- A strut between an axle beam and the top of a wheel's gear case, which the wheel load tries to tip inward.
- Datum: centre of the lower joint.
- Upper joint: 196 mm outboard and 182 mm up, so 267.5 mm away.
- Joints: bought M10 rod ends with male threads. The shank ends 48 mm from the eye's centre, and each has a 5 mm lock nut.
- Its length must be adjustable by a few millimetres, to take up welding errors.
- A coil-over moves close by: at most 34 mm across.
- Load: 4.8 kN along its axis, if it alone stops the tipping under 4.6 kN at the wheel.
- Thrown stones, mud, salt.
- 800 a year, two on each axle.

The load is axial, and both ends need a deep M10 thread. A turned bar does both in one clamping each end, where a tube would need welded inserts. I use 6061-T6, anodised against mud and salt.

The bar is 207.5 mm long, so its ends lie 30 mm from the eyes and 18 mm of each shank is screwed in, 1.8 times the thread's diameter, which aluminium needs. The threads are 24 mm deep, which leaves 6 mm at each end for shortening.

The ends are 16 mm across, the size of the lock nuts' flats. The metal round the thread is 122 mm² there, so 4.8 kN gives 39 MPa. From the ends it widens over 40 mm to 28 mm, inside the 34 mm limit. Buckling is far off: even a bar 16 mm thick all along would bear π² x 70,000 x 3,220 / 267.5² = 31 kN, and the M10 shanks, 8.2 mm in the core and free over 30 mm, π² x 210,000 x 218 / (4 x 30²) = 125 kN.

The model, in build123d:

```python
"""Brace. The origin is the middle of the bar, and z points along it to the upper joint; the lower joint's centre lies at z = -133.7."""

import math
from build123d import *

WHEELBASE = 950
AXLE_Y = -WHEELBASE / 2  # the rear axle is the front one turned half round
WEB, WEB_SPAN = 4, 292  # the two cross plates and the room between them
WEB_Y = AXLE_Y - WEB_SPAN / 2 - WEB  # front face
BEAM_DEPTH = 59
BRACE_D, BRACE_END_D, BRACE_TAPER, ROD_END_REACH, ROD_END_W = 28, 16, 40, 48, 24
BRACE_Y = WEB_Y + BEAM_DEPTH + ROD_END_W / 2
BRACE_LOW, BRACE_HIGH = (112, BRACE_Y, 370), (308, BRACE_Y, 552)
DOWN = (Align.CENTER, Align.CENTER, Align.MAX)


def turned(*profile):
    """The body of revolution about z of a profile of (diameter, z) points."""
    with BuildPart() as body:
        with BuildSketch(Plane.XZ):
            Polygon(*[(d / 2, z) for d, z in profile], align=None)
        revolve(axis=Axis.Z)
    return body.part


BRACE_LENGTH, BRACE_THREAD = math.dist(BRACE_LOW, BRACE_HIGH) - 2 * ROD_END_REACH + 36, 24
BRACE = [(d, s * (BRACE_LENGTH / 2 - z)) for s in (1, -1) for d, z in [(0, 0), (BRACE_END_D, 0), (BRACE_D, BRACE_TAPER)][::s]]

with BuildPart() as brace:
    add(turned(*BRACE))
    with Locations(Pos(0, 0, BRACE_LENGTH / 2), Rot(180, 0, 0) * Pos(0, 0, BRACE_LENGTH / 2)):
        Cylinder(5, BRACE_THREAD, align=DOWN, mode=Mode.SUBTRACT)
        Cylinder(8.5 / 2, BRACE_THREAD + 5, align=DOWN, mode=Mode.SUBTRACT)

result = brace.part
```
